Each rotor of a drone stands on a pod at the end of a 24 mm tube. Datum: where rotor axis and tube axis cross; x outwards, z up, mm.

- The tube comes from -x and ends at x -36. It brings cooling air and wires. A pilot hole in its underside at x -40 sets the pod's roll.
- Motor on top, seated at z 21: 46 mm base, 24 mm pilot, four M3 screws on a 32 mm circle at 45 degrees, 7 mm air holes on a 35 mm circle at 0, 180 and 270 degrees. Its leads come down at y 17.5 with their plug on, which needs a 15 x 6.5 slot. The base is 4.5 mm thick and notched for them, 18 mm wide, from y 12.7 out to its rim.
- Round controller board, 60 mm, upper face at z 13, screws on a 50 mm circle at 30, 150, 210 and 330 degrees.
- Outward lamp window, 36 x 10, centred at z 11.5.
- Cover from below at z -15, four screws on a 69.6 mm circle at 45 degrees.
- 50 N of lift, 1.3 N m of torque, rain.
- 16,000 a year.

So many seats in one piece, 16,000 times a year, call for a moulding. I choose PA6-GF30 for its stiffness beside a warm motor.

The body is a drum, 69.6 mm across, which just clears the board; its wall grows from 2.2 mm at the foot to 2.9 mm at z 3, where a step outside takes it back to 2.3 mm. Its 2.5 mm deck carries the motor. Nylon creeps under a screw head, so the motor's holes are 4.5 mm wide and take metal sleeves, on which the screws tighten. A collar round the lead slot stands up into the motor's base and guards the wires.

Inwards runs a 29 mm neck that grips the tube for 40 mm. Lift makes 50 N x 56 mm = 2.8 N m about the middle of that grip. A 2 mm slit and two M3 pinch screws close it. A drafted core would touch the tube at one end only, so this seat is bored to 24 mm after moulding. A hole under the neck takes the screw that sets the roll.

Four posts hang from the deck to hold the board, and four ears outside the drum take the cover's screws, leaving the inside free.

The model, in CadQuery:

```python
"""Pod housing."""

from math import cos, radians, sin, tan
import cadquery as cq

UP = (0, 0, 1)
DOWN = (0, 0, -1)
EAST = (1, 0, 0)
SOUTH = (0, -1, 0)
ST29_CLEAR = 3.2
ST22_PILOT = 1.75
LEAD_IN = 0.5
DRAFT = 1
BRANCH_D = 24
POD_R, POD_TOP_R, POD_FOOT_R, POD_TOP, POD_FOOT, POD_WALL, POD_DECK = 34.8, 33.6, 34.5, 21, -15, 2.2, 18.5
POD_STEP_Z, POD_STEP = 3, 0.6
NECK_D, NECK_END, NECK_COLLAR_D, NECK_COLLAR_L, NECK_SEAT, NECK_CORE = 29, -76, 31, 6, -36, (22.6, 21.4)
NECK_SLIT, NECK_SLIT_TO, LUG_XS, LUG_Z, LUG_D, LUG_W = 2, -44, (-56, -69), -18.5, 7.6, 11
CLOCK_X = -40
CLOCK_Z = -15
EAR_R, EAR_D, EAR_ANGLES = 34.8, 5.4, (45, 135, 225, 315)
LAMP_W = 36
LAMP_H = 10
LAMP_Z = 11.5
ESC_BACK = 13
ESC_SCREW_R = 25
ESC_SCREW_ANGLES = (30, 150, 210, 330)
BASE_TOP = 25.5
BASE_PILOT_D = 24
MOTOR_SCREW_R = 16
MOTOR_SCREW_ANGLES = (45, 135, 225, 315)
LIMITER_D = 4.5
AIR_R, AIR_D, AIR_ANGLES, PHASE_SLOT = 17.5, 7, (0, 180, 270), (15, 6.5)  # the slot passes an MR30 plug
LEAD_COLLAR = 1.3
STATOR_Z = 31


def slope(degrees):
    return tan(radians(degrees))


def polar(r, degrees, z=0):
    return (r * cos(radians(degrees)), r * sin(radians(degrees)), z)


def peg(at, along, d, length, end_d=None):
    """A cylinder, or a cone that ends at end_d."""
    if end_d is None:
        return cq.Solid.makeCylinder(d / 2, length, cq.Vector(at), cq.Vector(along))
    return cq.Solid.makeCone(d / 2, end_d / 2, length, cq.Vector(at), cq.Vector(along))


def spun(profile):
    """Revolves a closed profile of (diameter, length along the axis) about Z."""
    points = [(d / 2, s) for d, s in profile]
    return cq.Workplane("XZ").polyline(points).close().revolve(360, (0, 0), (0, 1))


def phase_slot(z, grow=0):
    length, width = PHASE_SLOT
    return cq.Workplane("XY", origin=(0, AIR_R, z)).slot2D(length + 2 * grow, width + 2 * grow)


ledge = 2 * (POD_R - POD_STEP_Z * slope(2 * DRAFT))
POD_DRUM = [(0, POD_FOOT), (2 * POD_FOOT_R, POD_FOOT), (2 * POD_R, 0), (ledge, POD_STEP_Z), (ledge - 2 * POD_STEP, POD_STEP_Z), (2 * POD_TOP_R, POD_TOP), (0, POD_TOP)]
POD_ROOM = [(0, POD_FOOT), (2 * (POD_FOOT_R - POD_WALL), POD_FOOT), (2 * (POD_TOP_R - POD_WALL), POD_DECK - 1), (2 * (POD_TOP_R - POD_WALL - 1), POD_DECK), (0, POD_DECK)]

pod = spun(POD_DRUM)

collar = NECK_END + NECK_COLLAR_L
neck = (
    cq.Workplane("XZ")
    .moveTo(NECK_END, 0)
    .lineTo(NECK_END, NECK_COLLAR_D / 2)
    .lineTo(collar, NECK_COLLAR_D / 2)
    .lineTo(collar + 2, NECK_D / 2)
    .lineTo(-POD_R / 2, NECK_D / 2)
    .lineTo(-POD_R / 2, 0)
    .close()
    .revolve(360, (0, 0), (1, 0))
)
pod = pod.union(neck)

root, tip = LUG_D / 2 + 0.8, LUG_Z - LUG_D / 2
for x in LUG_XS:
    lug = (
        cq.Workplane("XZ")
        .polyline([(x - root, -6), (x + root, -6), (x + LUG_D / 2, tip), (x - LUG_D / 2, tip)])
        .close()
        .extrude(LUG_W / 2, both=True)
        .edges("|Y")
        .fillet(3.4)
    )
    pod = pod.union(lug)

for angle in EAR_ANGLES:
    pod = pod.union(peg(polar(EAR_R, angle, POD_FOOT), UP, EAR_D, -POD_FOOT, end_d=EAR_D + 0.5))
    pod = pod.union(peg(polar(EAR_R, angle), UP, EAR_D + 0.5, 5, end_d=1.5))
pod = pod.union(peg((CLOCK_X, 0, CLOCK_Z), UP, 6, 2, end_d=7))

# lines the notch in the motor's base
pod = pod.union(phase_slot(POD_TOP, LEAD_COLLAR).extrude(BASE_TOP + LEAD_IN - POD_TOP, taper=DRAFT))
pod = pod.cut(spun(POD_ROOM))
pod = pod.cut(phase_slot(POD_DECK).extrude(STATOR_Z - POD_DECK, taper=-DRAFT))

for angle in ESC_SCREW_ANGLES:
    at = polar(ESC_SCREW_R, angle, ESC_BACK)
    pod = pod.union(peg(at, UP, 5, POD_DECK - ESC_BACK, end_d=5.3))
    pod = pod.cut(peg(at, UP, ST22_PILOT, POD_DECK - ESC_BACK))

# Screw holes and air holes in the pod's deck
motor_openings = (
    cq.Workplane("XY", origin=(0, 0, POD_DECK))
    .pushPoints([polar(MOTOR_SCREW_R, angle) for angle in MOTOR_SCREW_ANGLES])
    .circle(LIMITER_D / 2)
    .pushPoints([polar(AIR_R, angle) for angle in AIR_ANGLES])
    .circle(AIR_D / 2)
    .extrude(POD_TOP - POD_DECK)
)
pod = pod.cut(motor_openings)

# A bore with a lead-in at its mouth
pilot_d = BASE_PILOT_D + 0.2
pod = pod.cut(peg((0, 0, POD_TOP), DOWN, pilot_d, POD_TOP - POD_DECK))
pod = pod.cut(peg((0, 0, POD_TOP), DOWN, pilot_d + 2 * LEAD_IN, LEAD_IN, end_d=pilot_d))

# The window's outline, drawn out through the pod's wall with draft
lamp_window = (
    cq.Workplane("YZ", origin=(24, 0, LAMP_Z))
    .placeSketch(cq.Sketch().rect(LAMP_W, LAMP_H).vertices().fillet(4))
    .extrude(14, taper=-DRAFT)
)
pod = pod.cut(lamp_window)

pod = pod.cut(peg((NECK_END, 0, 0), EAST, NECK_CORE[0], -NECK_END - ESC_SCREW_R, end_d=NECK_CORE[1]))
flare = NECK_SLIT / 2 + 16 * slope(DRAFT)
slit = (
    cq.Workplane("YZ", origin=(NECK_END, 0, 0))
    .polyline([(-NECK_SLIT / 2, -8), (NECK_SLIT / 2, -8), (flare, -24), (-flare, -24)])
    .close()
    .extrude(NECK_SLIT_TO - NECK_END)
)
pod = pod.cut(slit)

pod = pod.cut(peg((CLOCK_X, 0, CLOCK_Z), UP, 3, 5))
for x in LUG_XS:
    pod = pod.cut(peg((x, LUG_W / 2, LUG_Z), SOUTH, ST29_CLEAR, LUG_W))
for angle in EAR_ANGLES:
    pod = pod.cut(peg(polar(EAR_R, angle, POD_FOOT), UP, ST22_PILOT, 8.5))

# it grips the tube, and so has no draft
pod = pod.cut(peg((NECK_END, 0, 0), EAST, BRANCH_D, NECK_SEAT - NECK_END))
pod = pod.cut(peg((NECK_SEAT, 0, 0), EAST, BRANCH_D, 0.3 * BRANCH_D, end_d=0))

result = pod
```
